Zero is the tiller's pivot; y points to the arm's back, z up the arm, mm.
- Stiffens a hollow sheet-steel tiller arm, takes its end stops, and holds the plastic head.
- Arm: back wall's inner face at y 25, ending at z 145; side walls' inner faces at x ±27.
- Stops: two fixed plates, each 12 thick, at x 3.5 to 15.5 either side. They touch the part's front face 14 to 30 below the pivot when upright, and 10 to 18 above it at 70° of tilt. They are cut to suit that face.
- Head seat: a plane from y 24.5, z 147, leaning 18° forward; two M6 screws 30 and 70 up it. The head carries switches only.
- A switch's two M3 screws pass at x 12, z 39 and 51.
- Hands push 400 N on grips 295 from the pivot.
- 300 a year.

The stops decide this part. At full tilt the middle of their contact is 14 above the pivot, so 400 N x 295 / 14 gives about 8.4 kN on two narrow plate edges, which would dent thin sheet. A strip of S355, 8 thick, takes it and spreads it into the arm's back wall, to which it is welded along its length.

It is 44 wide. That covers both stop plates, which span 31, and leaves 5 on each side inside the arm for the welder. It starts at z -30, where the lower stop has its longest lever.

One bend of 18° at z 146 turns the strip onto the head's seat, where it runs on for 84. There the 8 mm gives the M6 screws enough thread, so no nuts are needed inside the head. Two 3.5 holes let the switch screws through. They are drilled, since at less than half the strip's thickness they are too small to laser cleanly. Laser cutting, one bend, two drilled holes and two tapped ones make the whole piece.

The model, in build123d:

```python
"""Tiller tongue. The arm's backbone, welded to its back wall: the two stop plates bear on it, and the head is screwed to it."""

import math
from build123d import *

ARM_T = 3
ARM_BACK = 28
HEAD_AT = (-4, 138)
HEAD_LEAN = 18
TONGUE_Y, TONGUE_T, TONGUE_HALF, TONGUE_SCREWS = 30, 8, 22, [(0, 30), (0, 70)]
SWITCH_SCREWS = [(12, 39), (12, 51)]
STOP_Y = ARM_BACK - ARM_T - TONGUE_T  # the tongue's face, from the tiller's pivot
CUT = Mode.SUBTRACT
X, Y, Z = Vector(1, 0, 0), Vector(0, 1, 0), Vector(0, 0, 1)
AXES = {"X": X, "Y": Y, "Z": Z}


def tan(degrees):
    return math.tan(math.radians(degrees))


def polar(radius, degrees, centre=(0, 0)):
    return centre[0] + radius * math.cos(math.radians(degrees)), centre[1] + radius * math.sin(math.radians(degrees))


def both(half):
    return -half, half


def across(axis, at):
    return {"X": Plane.YZ.offset(at), "Y": Plane.XZ.offset(-at), "Z": Plane.XY.offset(at)}[axis]


def face_of(turns):
    """Lines from turn to turn; a turn is one point, or the three points of an arc."""
    edges = []
    for turn, following in zip(turns, turns[1:] + turns[:1]):
        if len(turn) == 3:
            edges.append(Edge.make_three_point_arc(*turn))
        if (turn[-1] - following[0]).length > 1e-6:
            edges.append(Edge.make_line(turn[-1], following[0]))
    return Face(Wire(edges))


def outline(corners):
    """A face through corners (u, v), or (u, v, radius) where they are rounded."""
    points, turns = [Vector(c[0], c[1]) for c in corners], []
    for k, corner in enumerate(corners):
        p = points[k]
        if len(corner) == 2:
            turns.append((p,))
            continue
        back, on = (points[k - 1] - p).normalized(), (points[(k + 1) % len(points)] - p).normalized()
        half, r = math.radians(back.get_angle(on)) / 2, corner[2]
        turns.append((p + back * r / math.tan(half), p + (back + on).normalized() * (r / math.sin(half) - r), p + on * r / math.tan(half)))
    return face_of(turns)


def folded(path, t, radius):
    """The section of sheet t thick that lies left of path. Bends have the inside radius, or their own as a third number."""
    points = [Vector(p[0], p[1]) for p in path]
    lefts = [Z.cross(b - a).normalized() for a, b in zip(points, points[1:])]
    near, far = [path[0]], [tuple(points[0] + lefts[0] * t)[:2]]
    for corner, p, a, b in zip(path[1:], points[1:], lefts, lefts[1:]):
        r, inward = corner[2] if len(corner) == 3 else radius, a.cross(b).Z > 0
        q = p + (a + b) * t / (1 + a.dot(b))
        near.append((p.X, p.Y, r + t * inward))
        far.append((q.X, q.Y, r + t * (not inward)))
    return outline(near + [path[-1], tuple(points[-1] + lefts[-1] * t)[:2]] + far[::-1])


def prism(face, axis, span, mode=Mode.ADD):
    extrude(across(axis, span[0]) * face, amount=span[1] - span[0], dir=AXES[axis], mode=mode)


def pegs(d, centres, axis, span, mode=Mode.ADD):
    with Locations(*[across(axis, sum(span) / 2).location * Pos(u, v) for u, v in centres]):
        Cylinder(d / 2, abs(span[1] - span[0]), mode=mode)


def holes(d, centres, axis, span):
    pegs(d, centres, axis, span, CUT)


def head_point(y, z):
    """A point of the head, seen from the pivot."""
    a, b = polar(y, HEAD_LEAN), polar(z, HEAD_LEAN + 90)
    return HEAD_AT[0] + a[0] + b[0], HEAD_AT[1] + a[1] + b[1]


web = ARM_BACK - ARM_T
knee = head_point(TONGUE_Y, 0)[1] - (web - head_point(TONGUE_Y, 0)[0]) / tan(HEAD_LEAN)
with BuildPart() as tongue:
    prism(folded([(web, -30), (web, knee), head_point(TONGUE_Y, 84)], TONGUE_T, 12), "X", both(TONGUE_HALF))
    holes(3.5, SWITCH_SCREWS, "Y", (STOP_Y, web))
    with Locations(*[Location((x, *head_point(TONGUE_Y, z)), (HEAD_LEAN + 90, 0, 0)) for x, z in TONGUE_SCREWS]):
        Cylinder(3, 2 * TONGUE_T + 2, mode=CUT)

result = tongue.part
```
